Cables in a surgical robot's arm hang out in a loop under a link, to take up the turning of its joints. A cover must hide that loop and keep drapes and fingers off it.

Measured from the middle of the opening and the link's flat underside:
- The openings reach 79 mm along the link and 26 mm to each side.
- The 7 mm cable runs up to 30 mm below the face (centreline). It turns up as far as 69 mm from the middle, at about 24 mm radius.
- Two ribs stand 12 mm down from the link, with outer faces 35 mm to each side. Each has two M3 threads, 34 mm apart, 6 mm below the face.
- The link is 120 mm wide and turns by hand, 105° each way, on a joint housing whose axis is 156 mm from the middle. The housing starts 9 mm below the face. Its round front passes 96 mm from the middle, and its straight flanks run back from there, 60 mm to each side of the axis.
- Wiped with disinfectant. Eight a year.

The cable's bend sets the shape. At its lowest the jacket reaches 33.5 mm below the link, and its outer side turns on a 28 mm radius. I make the cover 44 mm deep with 38 mm end radii, 35 mm inside, so the cable has about 7 mm of air all round and the ends follow its curve.

Eight a year suit printing in PA12, which needs no tool and is tough enough for knocks. A 3 mm wall keeps the open box stiff. It is then sanded and painted so that it wipes clean.

At 164 mm long the inside measures 158 mm, just enough to span the openings. With the link straight, the end is 14 mm clear of the joint housing. At 105° of turn one corner, with its 2 mm rounding, comes much closer to the housing's flank: 76 × sin 105° - 36 × sin 15° - 2 - 60 = 2 mm. That still clears, but it can pinch a finger as the arm is swung, so this end needs a pinch warning label before the arm is used. The 76 mm width puts the inner walls on the outer faces of the ribs. Two 3.4 mm holes in each flank meet the ribs' threads, so the screws go in from the side and nothing sticks out below. The outer edges are rounded 2 mm.

CAD program (build123d, mm):

```python
"""Cable hump, drawn upside down: z = 0 is the link's underside, and z points down from it. The origin is at the middle of the opening."""

import math
from build123d import *

COVER_WALL = 3
BELLY_L = 164
BELLY_H = 44
HUMP_W = 76
HUMP_SCREW_PITCH = 34
LUG_H = 12
CLEAR = {1.6: 1.8, 2: 2.4, 3: 3.4, 4: 4.5, 5: 5.5, 6: 6.6, 8: 9, 10: 11, 12: 13.5}
X, Y, Z = Vector(1, 0, 0), Vector(0, 1, 0), Vector(0, 0, 1)
CUT = Mode.SUBTRACT


def polar(r, turn):
    return r * math.cos(math.radians(turn)), r * math.sin(math.radians(turn))


def ring(pcd, count, start=0, x=0, y=0):
    return [(x + u, y + v) for u, v in (polar(pcd / 2, start + k * 360 / count) for k in range(count))]


def on_y(y, spots):
    return [(u, y, v) for u, v in spots]


def facing(point, way, x_dir=None):
    """The place at a point whose z axis points the given way."""
    way = Vector(way)
    return Location(Plane(point, x_dir or (X if abs(way.Z) > 0.9 else Z), way))


def outline(*corners):
    """A polygon of corners (x, y) or (x, y, radius)."""
    points, ends = [Vector(*c[:2]) for c in corners], []
    for k, (corner, point) in enumerate(zip(corners, points)):
        back, ahead = (points[k - 1] - point).normalized(), (points[(k + 1) % len(points)] - point).normalized()
        r, half = corner[2] if len(corner) > 2 else 0, math.radians(back.get_angle(ahead)) / 2
        run = r / math.tan(half)
        ends.append((point + back * run, point + (back + ahead).normalized() * (r / math.sin(half) - r) if r else None, point + ahead * run))
    edges = []
    for (start, middle, end), (following, _, _) in zip(ends, ends[1:] + ends[:1]):
        if middle is not None:
            edges.append(Edge.make_three_point_arc(start, middle, end))
        if (following - end).length > 1e-6:
            edges.append(Edge.make_line(end, following))
    face = Face(Wire(edges))
    return face if face.normal_at().Z > 0 else -face


def slab_y(sketch, y0, y1, mode=Mode.ADD):
    """Extrudes a sketch in (x, z) along y."""
    extrude(Plane.XZ.offset(-y0) * sketch, y1 - y0, dir=Y, mode=mode)


def drill(points, way, d, depth):
    """Holes from a face that looks the given way."""
    with Locations(*[facing(p, way) for p in points]):
        Cylinder(d / 2, depth, align=(Align.CENTER, Align.CENTER, Align.MAX), mode=CUT)


length = BELLY_L
height = BELLY_H
r = 38

with BuildPart() as cover:
    for inset, mode in ((0, Mode.ADD), (COVER_WALL, CUT)):
        x = length / 2 - inset
        slab_y(outline((-x, 0), (x, 0), (x, height - inset, r - inset), (-x, height - inset, r - inset)), inset - HUMP_W / 2, HUMP_W / 2 - inset, mode)
        if not inset:
            fillet([e for e in cover.edges() if abs(e.center().Y) > 1 and e.center().Z > 1], 2)
    drill(on_y(HUMP_W / 2, ring(HUMP_SCREW_PITCH, 2, 0, 0, LUG_H / 2)), Y, CLEAR[3], HUMP_W)

result = cover.part
```
